A gear motor of 1 N m closes a robot hand by winding 0.6 mm tendons, and a drum is needed at each end of its shaft, 3,000 a year. From the drum's inner end, the 6 mm shaft with a flat reaches 13 mm in, a bronze bush of 6.03 mm bore lies from 18 to 24 mm and must carry the outer end, and tendons run off at 2.5, 6.5 and 16 mm. At 10.5 mm one drum takes a 3 mm pin that stands out radially and the other a 3 mm magnet that ends 7 mm from the axis, both glued in and resting on the shaft; the base plate passes 7.5 mm from the axis, the tendons together pull sideways with up to 245 N, and at least 16 mm of each must be wound in within 246° of turn.

Pull comes from a small radius, so I make the groove floors 8 mm across, as small as the 6 mm shaft allows: about 1 mm of wall is left. With the tendon's thickness the radius is 4.3 mm. That gives 1,000 / 4.3 = 233 N, and 246° winds in 18.5 mm.

Three grooves keep the tendons apart under their run-off points. The rims are 14 mm across and pass the base plate by 0.5 mm. The full-diameter hub between the second and third grooves takes an M4 set screw onto the shaft's flat and, opposite, the hole for pin or magnet. A 2 mm hole along the drum lets the tendons be tied through the hub.

The outer end is a solid journal of 5.98 mm, so the bush takes the pull and the motor's own bearings are largely spared. Even if all 245 N went into one bush, the journal's root would see 245 × 3.2 / 21 = 37 MPa.

All of this is turned from one bar. Stainless 303 cuts freely, does not rust in a wet bar and makes a smooth journal.

The model, in CadQuery:

```python
"""Winch drum. Each tendon has a groove of its own, in line with its digit except for the two inner fingers."""

import cadquery as cq

FREE = 0.03
GEARBOX = (46, 32, 25)
MOTOR_SHAFT = 6
SHAFT_OUT = 14
MOUNT_T = 6
DRUM_D, DRUM_FLANGE, DRUM_Z, DRUM_L, DRUM_RIB, DRUM_HUB = 8, 14, 13.5, 17.8, (3.6, 4.6), (7.5, 13.5)
STOP_PIN = 3


def ring(bore, d, low, high):
    return cq.Workplane("XY", origin=(0, 0, low)).circle(d / 2).circle(bore / 2).extrude(high - low)


GEARBOX_FACE = GEARBOX[2] / 2
DRUM_BORE, DRUM_DEPTH, DRUM_JOURNAL = MOTOR_SHAFT + FREE, GEARBOX_FACE + SHAFT_OUT - DRUM_Z + 0.3, MOTOR_SHAFT - 0.02
DRUM_GROOVES = ((1, DRUM_RIB[0]), (DRUM_RIB[1], DRUM_HUB[0]), (DRUM_HUB[1], DRUM_L - 1))
DRUM_SCREW_Z, DRUM_EYE_AT, DRUM_EYE = sum(DRUM_HUB) / 2, (5.1, 0), 2

piece = cq.Workplane("XY").circle(DRUM_FLANGE / 2).extrude(DRUM_L).edges("%CIRCLE").chamfer(0.3)
journal = (
    cq.Workplane("XY", origin=(0, 0, DRUM_L))
    .circle(DRUM_JOURNAL / 2)
    .extrude(MOUNT_T)
    .faces(">Z")
    .edges()
    .chamfer(0.4)
)
piece = piece.union(journal)

for groove in DRUM_GROOVES:
    piece = piece.cut(ring(DRUM_D, DRUM_FLANGE + 1, *groove))

bore = (
    cq.Workplane("XZ")
    .polyline([
        (0, 0),
        (DRUM_BORE / 2 + 0.3, 0),
        (DRUM_BORE / 2, 0.3),
        (DRUM_BORE / 2, DRUM_DEPTH),
        ((MOTOR_SHAFT - 0.1) / 2, DRUM_DEPTH),
        ((MOTOR_SHAFT - 0.1) / 2, DRUM_DEPTH + 0.8),
        (0, DRUM_DEPTH + 0.8),
    ])
    .close()
    .revolve(360, (0, 0, 0), (0, 1, 0))
)
piece = piece.cut(bore)

across = cq.Workplane("XZ", origin=(0, 0, DRUM_SCREW_Z))
piece = piece.cut(across.circle(4 / 2).extrude(DRUM_FLANGE))
piece = piece.cut(across.circle((STOP_PIN + FREE) / 2).extrude(-DRUM_FLANGE))

# the tendons are tied through the hub
piece = piece.cut(cq.Workplane("XY").center(*DRUM_EYE_AT).circle(DRUM_EYE / 2).extrude(DRUM_L))

result = piece
```
